- Closes the right side of a toy robot's gearbox and carries its right foot. 150,000 a year, indoors.
- Datum: floor under the rear axle; y rearwards, z up, x outwards from the toy's middle, in mm.
- Housing's open face: x 27.1. Four 2 mm tapping screws at (y, z) (-34.5, 33), (-38.7, 17.5), (-10, 8.3), (3, 41).
- Battery bay: behind a seam from (19.2, 2) through (5.9, 38.6) to (7.6, 47) the housing's own wall stands out to x 28.7. The plate also fills a notch in that seam, 1.4 deep at z 11 to 16, where a battery contact's tail passes.
- Rear gear's nylon hub, 5 dia, turns at 370 rpm at (0, 23); the wheel starts at x 30.3.
- Gear dowel, 2 dia, at (-10.4, 29), ends at x 27.5; its gear ends at x 25.4.
- Pivot pin, 3 dia, at (-23, 21.5): up to 40 N sideways.
- Roller axle, 2.5 dia, at (-31.4, 4.2), ends at x 27.5; the roller fills x 22.6 to 25.4.
- Cab pin, 2.5 dia, held fast at (0, 9), x 24.8 to 32.2.
- Shin: a 2.2 wide fork centred on x 24.8, swinging on a 2.5 pin at (-52.5, 18).
- Foot cap: glued on the sole's top with a 0.1 gap; the ankle lug passes through its 1.8 wide slot.
- The sole stays off the floor.

The plate is a cover, five shaft seats and a foot in one. I mould it in ABS, 1.6 mm thick, with every bore along x so that none needs a slide. The sole is thicker: 4 mm is left between its side pockets, which takes about six times as long to cool and may sink.

- **Wheel bearing:** a boss lengthens the 5.1 mm bore to 3 mm.
- **Dowel and roller axle:** they end in blind holes, so the plate traps them without fasteners. Their bosses also space the gear and the roller.
- **Cab pin:** bosses on both faces give it 7.4 mm of press fit in a 2.48 mm bore.
- **Pivot pin:** 40 N on 3 x 1.6 mm is 8 MPa, so the bare plate is enough.
- **Ankle:** a 1.6 mm lug leaves 0.3 mm on each side in the fork.

The sole is drafted both ways from its middle and stays about 1 mm off the floor. The screw heads are sunk by 0.6 mm.

The part in CadQuery (millimetres):

```python
"""Right plate."""

from math import atan2, cos, radians, sin, tan
import cadquery as cq


def polar(centre, radius, angle):
    return centre[0] + radius * cos(radians(angle)), centre[1] + radius * sin(radians(angle))


AXLE = (0, 23)
PIVOT = (-23, 21.5)
CAB_PIVOT = (0, 9)
ANKLE = (-52.5, 18)
DRAFT = 0.6
RUN, FINE, SNUG, PRESS = 0.2, 0.1, 0.05, -0.02  # a hole's size over its shaft: hinges, gear bearings, seats, knurls
CLEAR_D = 2.3
BOSS_D = 4.2
HEAD_ROOM = 4.4
AXLE_D, FRONT_AXLE_D, PIN_D, DOWEL_D = 3, 2.5, 2.5, 2
PIN_L = 9
MODULE = 0.5
PINION_TEETH = 12
WHEEL_TEETH = 36
CENTRES = MODULE * (PINION_TEETH + WHEEL_TEETH) / 2
PINION_FACE = 3.4
SECOND_AXIS = polar(AXLE, CENTRES, 150)
SECOND_X = -22
SHORT_DOWEL = (-27.5, -15.5)
GEAR_HUB_D = 5
SIDE = 27.1
PLATE = 1.6
FLOOR = 2
OUTSIDE = SIDE + PLATE
BAY_TILT, CELL_PITCH = 20, 14.7  # three IEC LR6 (AA) cells, 14.5 x 50.5 at most
BAY_CENTRE = (19.6, 25.5)
BAY_TOP = 24.3
BAY_LIP = 11


def bay(out, up):
    """A place measured from the middle cell, towards the door and along it."""
    return polar(polar(BAY_CENTRE, out, BAY_TILT), up, BAY_TILT + 90)


BACK_LOW = [(25.2, FLOOR, 4), (*bay(BAY_LIP, -24), 0.8)]
ROOF = [(*bay(-6, BAY_TOP), 4)]
CHEEK_FRONT = [(-8, 44.8, 6), (-16, 40.8, 6), (-42.3, 40.8, 19.2), (-42.3, 17, 12), (-35.3, FLOOR, 1)]
RIGHT_SCREWS = [(-34.5, 33), (-38.7, 17.5), (-10, 8.3), (3, 41)]
SCREW_SINK = 0.6
ROLLER_D, ROLLER_W, ROLLER_X, ROLLER_AXLE_L = 8.4, 2.8, 22.6, 55
ROLLER_AXIS = (-31.4, ROLLER_D / 2)
BUSH_SEAT = 30.1
KEY_R = 3.6
TAIL_AT = 4.6
TAIL_ROOM = 2.6
TAIL_UP = CELL_PITCH - TAIL_AT
SEAM = [bay(-8.4, -26), bay(-8.4, -TAIL_UP - TAIL_ROOM), bay(-7, -TAIL_UP - TAIL_ROOM), bay(-7, TAIL_ROOM - TAIL_UP), bay(-8.4, TAIL_ROOM - TAIL_UP), bay(-8.4, 17), bay(-1.1, 29)]  # the right plate's rear edge
FOOT_X, LUG_T = 24.8, 1.6
FOOT_PLAN = [(FOOT_X - 4.6, -30), (FOOT_X - 4.6, -51, 16), (FOOT_X - 1.2, -61.6, 0.6), (FOOT_X + 1.2, -61.6, 0.6), (FOOT_X + 4.6, -51, 16), (FOOT_X + 4.6, -30)]
SOLE_TOP = [(-39, 9), (-41, 7.2), (-46, 8.6), (-53.5, 3.6), (-63, 3.1)]
SOLE = [(-63, 1.3), (-50, 1, 60), (-35.7, FLOOR), *SOLE_TOP]
LUG = [(-55.4, 2.6), (-44.5, 6), (-49.6, 21.4, 3), (-56.2, 21.4, 3)]
CAB_WALL_X, CAB_WALL_T = 32.4, 1.2
CAB_SEAT = CAB_WALL_X + CAB_WALL_T + 0.2


def outline(wp, corners, inset=0):
    """A closed wire through corners (u, v) or (u, v, radius), set in all round."""
    points = [cq.Vector(c[0], c[1]) for c in corners]
    way = 1 if sum(a.cross(b).z for a, b in zip(points, points[1:] + points[:1])) > 0 else -1
    for k, corner in enumerate(corners):
        before = (points[k] - points[k - 1]).normalized()
        after = (points[(k + 1) % len(points)] - points[k]).normalized()
        turn = atan2(before.cross(after).z, before.dot(after))
        left = cq.Vector(-before.y - after.y, before.x + after.x).normalized()
        tip = points[k] + left * (way * inset / cos(turn / 2))
        stop = [tip]
        if len(corner) == 3:
            hand = 1 if turn > 0 else -1
            radius = max(corner[2] - hand * way * inset, 0.15)
            leg = radius * tan(abs(turn) / 2)
            stop = [tip - before * leg, tip + left * (hand * radius * (1 / cos(turn / 2) - 1)), tip + after * leg]
        wp = wp.lineTo(stop[0].x, stop[0].y) if k else wp.moveTo(stop[0].x, stop[0].y)
        if len(stop) == 3:
            wp = wp.threePointArc(stop[1], stop[2])
    return wp.close()


def slab(corners, start, end, inset=0, draft=DRAFT, plane="YZ"):
    """An outline drawn out from start to end, narrowing by the draft."""
    taper = abs(end - start) * tan(radians(draft))
    base = outline(cq.Workplane(plane).workplane(offset=start), corners, inset)
    return outline(base.workplane(offset=end - start), corners, inset + taper).loft(ruled=True)


def across(corners, inset=0, reach=60):
    """A side view drawn right across the toy."""
    return slab(corners, -reach, reach, inset, 0)


def upright(corners, start=-20, end=110, inset=0, draft=0):
    """A plan view drawn up along z."""
    return slab(corners, start, end, inset, draft, "XY")


def post(at, d, start, end, draft=DRAFT):
    """A round boss or hole, d across at its end and wider at its start by the draft."""
    height = abs(end - start)
    way = cq.Vector(1 if end > start else -1, 0, 0)
    return cq.Workplane(obj=cq.Solid.makeCone(d / 2 + height * tan(radians(draft)), d / 2, height, cq.Vector(start, *at), way))


def bore(at, d, start, end):
    return cq.Workplane("YZ", origin=(start, *at)).circle(d / 2).extrude(end - start)


def journal(at, d, start, end, land=3):
    """A long hole that has its size over a land at its end."""
    step = end - land * (1 if end > start else -1)
    return bore(at, d, start, end).union(post(at, d + 0.2, start, step))


PLATE_SIDE = [*BACK_LOW, (*bay(BAY_LIP, BAY_TOP), 1), *ROOF, *CHEEK_FRONT]
PLATE_SEAT = [*SEAM, (-70, 60), (-70, -5)]


def foot():
    """The black sole with its ankle lug, drafted both ways from its middle."""
    sole = slab(SOLE, FOOT_X, FOOT_X - 5).union(slab(SOLE, FOOT_X, FOOT_X + 5))
    sole = sole.intersect(upright(FOOT_PLAN))
    chevron = [(-39.3, 3.3), (-45.6, 6.4, 0.5), (-50.4, 2.6)]
    for way in (-1, 1):
        sole = sole.cut(slab(chevron, FOOT_X + way * 5, FOOT_X + way * 2, draft=1))
    return (
        sole
        .union(slab(LUG, FOOT_X - LUG_T / 2, FOOT_X + LUG_T / 2, draft=0))
        .cut(bore(ANKLE, PIN_D + RUN, 0, OUTSIDE))
    )


def side_plate(screws, bearing_d):
    """The plate before its rear edge is cut and the gear dowel and pivot pin get their holes, drawn at +x."""
    heel = [(-29.5, FLOOR + 0.1), (-35.6, 9.4), (-38.7, 8.6), (-39.6, 7), (-36.6, FLOOR + 0.1)]
    plate = (
        slab(PLATE_SIDE, SIDE, OUTSIDE, draft=0)
        .union(slab(heel, SIDE + 0.2, FOOT_X + 4.5, draft=0))
        .union(foot())
        .union(post(AXLE, 2 * KEY_R + 2.6, OUTSIDE - 0.5, BUSH_SEAT))
        .union(post(CAB_PIVOT, 5, OUTSIDE - 0.5, CAB_WALL_X - 0.2))
        .union(post(CAB_PIVOT, 4.8, SIDE + 0.5, CAB_SEAT - PIN_L - 0.3))
        .union(post(ROLLER_AXIS, ROLLER_D - 2 * FLOOR - 0.1, SIDE + 0.5, ROLLER_X + ROLLER_W + RUN))
    )
    for at in screws:
        plate = plate.cut(bore(at, CLEAR_D, SIDE - 1, OUTSIDE)).cut(bore(at, HEAD_ROOM, OUTSIDE - SCREW_SINK, OUTSIDE + 2))
    return (
        plate
        .cut(bore(AXLE, bearing_d, SIDE - 1, BUSH_SEAT))
        .cut(journal(CAB_PIVOT, PIN_D + PRESS, 22, CAB_WALL_X - 0.2, 7.4))
        .cut(bore(ROLLER_AXIS, FRONT_AXLE_D + SNUG, ROLLER_X, ROLLER_AXLE_L / 2 + 0.1))
    )


def make_right_plate():
    """The gearbox's cover; the cells don't bear on it. Drawn at +x and mirrored at the end, so the finished part lies at -x, with its outside towards -x."""
    return (
        side_plate(RIGHT_SCREWS, GEAR_HUB_D + FINE)
        .intersect(across(PLATE_SEAT, 0.1))
        .union(post(SECOND_AXIS, BOSS_D, SIDE + 0.5, -SECOND_X + PINION_FACE + 0.2))
        .cut(bore(PIVOT, AXLE_D + SNUG, 20, OUTSIDE))
        .cut(bore(SECOND_AXIS, DOWEL_D + SNUG, 20, 0.1 - SHORT_DOWEL[0]))
        .mirror("YZ")
    )


result = make_right_plate()
```
